A scanner stands on a post in front of a robot's tool flange. The post's foot doesn't fit the flange's hole pattern, so a piece is needed between them. Datum: the flange's face and axis.

- Flange: four M5 threads on a 31.5 mm circle at 45°; a 5 H7 pin hole on that circle at 0°; centring recess of 20 H7, 6 mm deep.
- Post's foot: a flat disc, 72 mm across, with four clearance holes for M5 on a 58 mm circle at 0°, 90°, 180° and 270°, and two 5 mm pins standing out of it on that circle at -45° and 135°. It covers the part's front, which must be flat.
- Load: 240 N down or 180 N sideways, 0.18 m ahead of the flange.
- The scanner must return to the same angle after removal.
- Every gram counts toward the payload.
- 1,000 a year.

Two bolt circles on one disc, and as light as possible: 6061-T6, turned, drilled and painted black. It weighs about 0.1 kg.

240 N at 0.18 m is 43 N m on the small circle. The flange turns, so one screw can come in line with the load. That adds about 43 / (2 × 0.01575 m) = 1.4 kN to it, well under an M5's preload.

The disc is 72 mm across, like the foot, and 9 mm thick. The flange screws' heads must vanish under the foot, so they sit in 5.5 mm counterbores, half a millimetre below the face, with 3.5 mm of metal under them. The outer M5 threads run through the full 9 mm.

A 19.96 mm spigot, 3 mm long, centres it in the flange. Its play there is only 0.04 mm, so paint is kept off the spigot, off both faces and out of the holes. The angle comes from a pin pressed into a 4.98 mm hole at 0°; a diamond pin fits there, since the spigot already locates the centre. The two holes for the foot's pins are reamed to 5 mm, so that the post can be taken off and put back.

The part in FreeCAD (millimetres):

```python
"""Tool adapter. z = 0 is the spigot's end; the flange's face is at z = 3 and the post's foot at z = 12."""

import math
import FreeCAD as App
import Part
from FreeCAD import Vector

LEAD_IN = 0.5
PLAY = 0.04
DOWEL, DOWEL_SEAT = 5, 4.98  # its loose hole and its tight one
PILOT = 3
CLEAR = {3: 3.4, 4: 4.5, 5: 5.5, 6: 6.6, 8: 9, 10: 11}
HEAD = {3: (5.5, 2.5), 4: (7, 3), 5: (8.5, 4), 6: (10, 5), 8: (13, 6), 10: (16, 8)}  # ISO 4762: diameter, key
TOOL_CIRCLE = 31.5
TOOL_RECESS = 20
ADAPTER = (72, 9)
POST_CIRCLES = (34, 58)


def ring(circle, count, start=0.0):
    return tuple(polar(circle / 2, start + 360 * k / count) for k in range(count))


def polar(radius, angle):
    return radius * math.cos(math.radians(angle)), radius * math.sin(math.radians(angle))


def mirrored(spots):
    return tuple((x, -y) for x, y in spots)


def drilled(z, d, depth, spots):
    """Cylinders that go down from z by the depth, and start a little above it."""
    return [Part.makeCylinder(d / 2, depth + 0.5, Vector(x, y, z - depth)) for x, y in spots]


def sunk_holes(z, thread, spots, seat, through):
    """Counterbores down to the seat, and clearance holes on from there."""
    return drilled(z, HEAD[thread][0] + 1, seat, spots) + drilled(z - seat, CLEAR[thread], through - seat + 1, spots)


TOOL_SCREWS, TOOL_DOWEL = ring(TOOL_CIRCLE, 4, 45), ((TOOL_CIRCLE / 2, 0),)
ADAPTER_FACE, PLATE_DOWELS = PILOT + ADAPTER[1], ring(POST_CIRCLES[1], 2, 45)

# spigot and flange, with lead-in chamfers
spigot, flange = (TOOL_RECESS - PLAY) / 2, ADAPTER[0] / 2
profile = [
    (0, 0),
    (spigot - LEAD_IN, 0),
    (spigot, LEAD_IN),
    (spigot, PILOT),
    (flange - LEAD_IN, PILOT),
    (flange, PILOT + LEAD_IN),
    (flange, ADAPTER_FACE - LEAD_IN),
    (flange - LEAD_IN, ADAPTER_FACE),
    (0, ADAPTER_FACE),
    (0, 0),
]
half_section = Part.Face(Part.makePolygon([Vector(r, 0, z) for r, z in profile]))
part = half_section.revolve(Vector(0, 0, 0), Vector(0, 0, 1), 360)

cuts = sunk_holes(ADAPTER_FACE, 5, TOOL_SCREWS, 5.5, ADAPTER[1])  # flange screws
cuts += drilled(ADAPTER_FACE, DOWEL_SEAT, ADAPTER[1] + 1, TOOL_DOWEL)  # pin hole
cuts += drilled(ADAPTER_FACE, 5, ADAPTER[1] + 2, ring(POST_CIRCLES[1], 4))  # post screws
cuts += drilled(ADAPTER_FACE, DOWEL, ADAPTER[1] + 1, mirrored(PLATE_DOWELS))  # post dowels

result = part.cut(cuts).removeSplitter()
Part.show(result)
```
